Design the flexible middle of a vacuum cup that picks up bags. It must shorten by at least 12 mm, lean 10 degrees each way and spring back when vented. At 60 kPa below atmosphere it has to close by itself and still lift 12 N; its joints see up to 26 N. The datum is the top face, about 29 mm across, of a rubber mount. The mount has an inward bead of 24 mm bore, 1.2 mm high, with a 27.1 mm groove behind it and a floor 2.8 mm down. A silicone lip sits 27.2 mm above the datum, its collar lapping a 30 mm edge by 0.6 mm. The lip's 20 mm sleeve reaches down to a 22.8 mm hook, whose upper face is at 21.9 mm, and wants a firm squeeze all round. Keep within 40 mm across. We'll make 20,000 a year, and nothing may be glued.

Three folds at 8.8 mm pitch fit the height and should close by about 15 mm; two would give only 10. The material is TPE of 87 Shore A, injection moulded round a core.

The fold wall is 0.8 mm, and its stiffness goes with the cube of that. Vacuum on the mean diameter of 28.1 mm pulls with 620 mm² × 0.06 MPa = 37 N. Closing takes an estimated 10 to 13 N, which leaves 24 to 27 N for the bag.

To leave the core, the 22.4 mm mouth stretches 45% over a 32.4 mm crest. Any stretch that remains should help the joint, so the mouth is a plug: a 25.4 mm sleeve in the 24 mm bead, with a 27.2 mm barb below. The gap over the barb is 1.0 mm for a 1.2 mm bead, so the stiff shoulder is drawn down tight.

At the other end the last root is 2.6 mm thick with a 19.4 mm bore, which squeezes the lip's sleeve by 0.3 mm a side. A square seat takes the hook, and a funnel in the flange leads it in.

The model, in CadQuery:

```python
"""Bellows."""

from math import cos, hypot, radians, sin, tan
import cadquery as cq

LEAD_IN = 0.3
CORNER_R, EDGE_R = 0.2, 0.5
BEAD_BORE = 24
BEAD_H = 1.2
BELLOWS_H = 27.2
FOLDS, FOLD_PITCH, FIRST_CREST_AT, CREST_D = 3, 8.8, 2.6, 34
FOLD_WALL = 0.8
FOLD_BEND = 0.9  # radius in the middle of the wall
FOLD_ANGLE, FIRST_ANGLE, LAST_ANGLE = 34, 68, 15  # degrees: the flanks, and the two outermost ones
BAND_D, BAND_R = 34.6, 0.5
SHOULDER_R = 0.8
SHOULDER_WALL, SHOULDER_DISH, SHOULDER_BLEND = 1.5, 10, 0.4  # the stiff ring over the mouth, dished by so many degrees
MOUTH_BORE, MOUTH_L = 22.4, 2.5  # a sleeve that plugs into the support, so that stretch left from the mould's core only tightens the fit
MOUTH_GRIP = 0.7  # a side, in the bead's bore; both rings are drawn free, and both give
MOUTH_CLAMP = 0.2  # the bead is so much higher than the gap between barb and shoulder
MOUTH_BARB, MOUTH_BARB_BACK, MOUTH_BARB_LAND = 0.9, 15, 0.3
ROOT_D, ROOT_TOP = 24.6, 24.2
ROOT_BORE, ROOT_LEAD_R = 19.4, 1.2
FLANGE_D, FLANGE_EDGE = 30, 1.9
FLANGE_LAND, FLANGE_DISH = 3, 2.4  # the funnel that leads the lip's hook in
HOOK_D = 22.8
AXIS = (0, 0, 0), (0, 1, 0)  # of every revolve, on the XZ workplane


def slope(degrees):
    return tan(radians(degrees))


def section(*corners):
    """A revolved section through corners (r, z); a third number rounds that corner."""
    points = [corner[:2] for corner in corners]
    sketch = cq.Sketch().polygon([*points, points[0]])
    for r, z, radius in (corner for corner in corners if len(corner) == 3):
        sketch = sketch.reset().vertices(cq.selectors.NearestToPointSelector((r, z, 0))).fillet(radius)
    return cq.Workplane("XZ").placeSketch(sketch.reset()).revolve(360, *AXIS)


def crest_corner(z, under, over):
    """Where the two flanks of a fold would meet, in the middle of its wall."""
    reach, way = FOLD_BEND / sin(radians(under + over) / 2), radians(under - over) / 2
    return CREST_D / 2 - FOLD_WALL / 2 - FOLD_BEND + reach * cos(way), z + reach * sin(way)


CREST_HEIGHTS = [FIRST_CREST_AT + k * FOLD_PITCH for k in range(FOLDS)]
LAST_CORNER = crest_corner(CREST_HEIGHTS[-1], FOLD_ANGLE, LAST_ANGLE)


def last_flank(r, side=0):
    """Height of the last flank at radius r: side -1 inside, 1 outside."""
    return LAST_CORNER[1] + (LAST_CORNER[0] - r) * slope(LAST_ANGLE) + side * FOLD_WALL / 2 / cos(radians(LAST_ANGLE))


HOOK_SEAT_AT = last_flank(HOOK_D / 2, -1)


def fold_corners():
    """The middle of the bellows' wall, from the shoulder to the last root."""
    first = crest_corner(CREST_HEIGHTS[0], FIRST_ANGLE, FOLD_ANGLE)
    middle = crest_corner(CREST_HEIGHTS[1], FOLD_ANGLE, FOLD_ANGLE)
    root = middle[0] - FOLD_PITCH / 2 / slope(FOLD_ANGLE)
    start = first[0] - (first[1] + FOLD_WALL) / slope(FIRST_ANGLE)
    end = (ROOT_D + ROOT_BORE) / 4
    return [(start, -FOLD_WALL), first, (root, CREST_HEIGHTS[0] + FOLD_PITCH / 2),
            middle, (root, CREST_HEIGHTS[1] + FOLD_PITCH / 2), LAST_CORNER, (end, last_flank(end))]


def round_edge(body, r, z):
    """The edge round the axis that lies nearest to radius r and height z."""
    return min(body.edges("%CIRCLE").vals(), key=lambda e: hypot(e.radius() - r, e.Center().z - z))


mouth, sleeve = MOUTH_BORE / 2, BEAD_BORE / 2 + MOUTH_GRIP
bore, root, flange = ROOT_BORE / 2, ROOT_D / 2, FLANGE_D / 2
barb_at = MOUTH_CLAMP - BEAD_H
barb_edge = barb_at - MOUTH_BARB * slope(MOUTH_BARB_BACK)
foot = fold_corners()[0][0] + FOLD_WALL / slope(FIRST_ANGLE)  # where the first flank stands on the shoulder's face
dish_at = SHOULDER_WALL + (foot - sleeve) * slope(SHOULDER_DISH)
dish_edge = foot + dish_at / slope(FIRST_ANGLE)
# Shoulder, and the barbed mouth that plugs into the support
mouth_ring = section(
    (mouth, SHOULDER_WALL - (sleeve - mouth) * slope(SHOULDER_DISH), EDGE_R), (mouth, -MOUTH_L, LEAD_IN), (BEAD_BORE / 2, -MOUTH_L, EDGE_R),
    (sleeve + MOUTH_BARB, barb_edge - MOUTH_BARB_LAND, CORNER_R), (sleeve + MOUTH_BARB, barb_edge), (sleeve, barb_at, CORNER_R), (sleeve, 0, CORNER_R),
    (foot, 0), (dish_edge, SHOULDER_WALL + (dish_edge - sleeve) * slope(SHOULDER_DISH)))
# Thick last root with a square seat for the lip's hook, and the flange that carries the lip
end_ring = section(
    (bore, HOOK_SEAT_AT, LEAD_IN), (HOOK_D / 2, HOOK_SEAT_AT), (root, last_flank(root)), (root, ROOT_TOP, EDGE_R),
    (flange, BELLOWS_H - FLANGE_EDGE, EDGE_R), (flange, BELLOWS_H, CORNER_R), (flange - FLANGE_LAND, BELLOWS_H),
    (bore, BELLOWS_H - FLANGE_DISH, ROOT_LEAD_R))
# Three folds of even wall, each with a band round its crest
middle_line = cq.Wire.makePolygon([cq.Vector(r, 0, z) for r, z in fold_corners()]).fillet(FOLD_BEND)
wall = (
    cq.Workplane("XZ")
    .newObject(middle_line.offset2D(FOLD_WALL / 2, "arc"))
    .toPending()
    .revolve(360, *AXIS)
    .cut(cq.Workplane("XY").circle(CREST_D).extrude(-MOUTH_L))
)
bands = (
    cq.Workplane("XZ")
    .pushPoints([(BAND_D / 2 - BAND_R, z) for z in CREST_HEIGHTS])
    .circle(BAND_R)
    .revolve(360, *AXIS)
)
bellows = wall.union(bands).union(mouth_ring).union(end_ring)
# Blends at the shoulder, outside and inside, and at the foot of the last root
for r, z, radius in ((foot + FOLD_WALL, 0, SHOULDER_R), (dish_edge - FOLD_WALL / 2, dish_at, SHOULDER_BLEND), (root, last_flank(root, 1), EDGE_R)):
    bellows = bellows.newObject([round_edge(bellows, r, z)]).fillet(radius)

result = bellows
```
